A patrol robot's camera head, about 6 kg, turns endlessly round a fixed upright spindle. Heights are from the floor of the head's base, which has a 24.05 mm bore and four screw holes for M5 on a 48 mm circle. Two bearings, 30 x 42 x 7, start at 19 and 39 mm; their outer rings are pressed into the turning part. Below them runs a shaft seal for 35 mm. Above, from 46 to 71 mm, sits a fixed worm wheel with a 30 mm bore and a key 5 mm wide, which takes up to 5 N m. A slip ring capsule of 16 mm hangs inside with its cable. Some rain gets in under the head. Needed: 200 a year.

Bearings, seal and wheel must share one axis, so this is a single turned piece. I choose 303 stainless because the seal lip needs a bright surface that doesn't rust.

A 60 mm flange, 7 mm thick and tapped M5, stands on the base, with a 24 mm spigot below to centre it. Next comes the 35 mm seal land, whose upper end is the shoulder that carries the head's weight. The bearing seat is 29.98 mm: the outer rings are already tight, so the inner ones slide on and are bonded, and the thin bearings keep their play. The 16.5 mm bore passes the slip ring. Under the 3 mm keyseat 3.7 mm of wall remains. At 5 N m the key sees 333 N, about 11 MPa on its side, so the bought parts set the sizes, not strength.

CAD program (CadQuery, mm):

```python
"""Pan spindle. z points up; the floor of the head's base, where the flange stands, is at z = 8."""

import cadquery as cq

TABLE_Z = 56
JOINT_BEARING, JOINT_SEAL = (30, 42, 7), (35, 47, 7)  # 6806
PAN_SEATS = (27, 47)
SPINDLE_FOOT, SPINDLE_PCD = 8, 48
JOINT_KEY = (5, 5, 20, 3, 11)
WHEEL_FACE = (13, 23)
RING_PLAY = 0.02  # one ring of each thin 6806 slides on its seat, so that the balls keep their clearance

SPINDLE_TOP, SPINDLE_BORE = TABLE_Z + WHEEL_FACE[1] - 0.5, 16.5


def turned(*points):
    """A round piece, from (diameter, z) points."""
    section = cq.Workplane("XZ").polyline([(d / 2, z) for d, z in points]).close()
    return section.revolve(360, (0, 0, 0), (0, 1, 0))


def keyseat(key, shaft_d, shift=0):
    """The cutter for a parallel key's seat, on the +y side of a shaft along z."""
    width, height, length, depth, z = key
    return (
        cq.Workplane("XZ", origin=(0, shaft_d / 2 - depth, z + shift))
        .slot2D(length, width, 90)
        .extrude(-height)
    )


def make_pan_spindle():
    foot, seat, seal = SPINDLE_FOOT, JOINT_BEARING[0] - RING_PLAY, JOINT_SEAL[0]
    inner, outer = cq.selectors.RadiusNthSelector(0), cq.selectors.RadiusNthSelector(-1)
    shoulder = cq.selectors.BoxSelector((-1, -1, PAN_SEATS[0] - 1), (1, 1, PAN_SEATS[0] + 1))

    spindle = (
        turned((SPINDLE_BORE, foot - 4), (24, foot - 4), (24, foot), (60, foot), (60, foot + 7), (seal, foot + 7),
               (seal, PAN_SEATS[0]), (seat, PAN_SEATS[0]), (seat, SPINDLE_TOP), (SPINDLE_BORE, SPINDLE_TOP))
        .faces("<Z").edges().chamfer(0.5)
        .edges(outer).chamfer(0.5)
        .edges(shoulder).edges(outer).chamfer(0.6)
        .faces(">Z").edges(inner).chamfer(0.5)
        .faces(">Z").edges(outer).chamfer(0.6)
    )

    spindle_screws = (
        cq.Workplane("XY", origin=(0, 0, 1))
        .polarArray(SPINDLE_PCD / 2, 45, 360, 4)
        .circle(5 / 2)
        .extrude(foot + 6)
    )
    return spindle.cut(spindle_screws).cut(keyseat(JOINT_KEY, JOINT_BEARING[0], TABLE_Z))


result = make_pan_spindle()
```
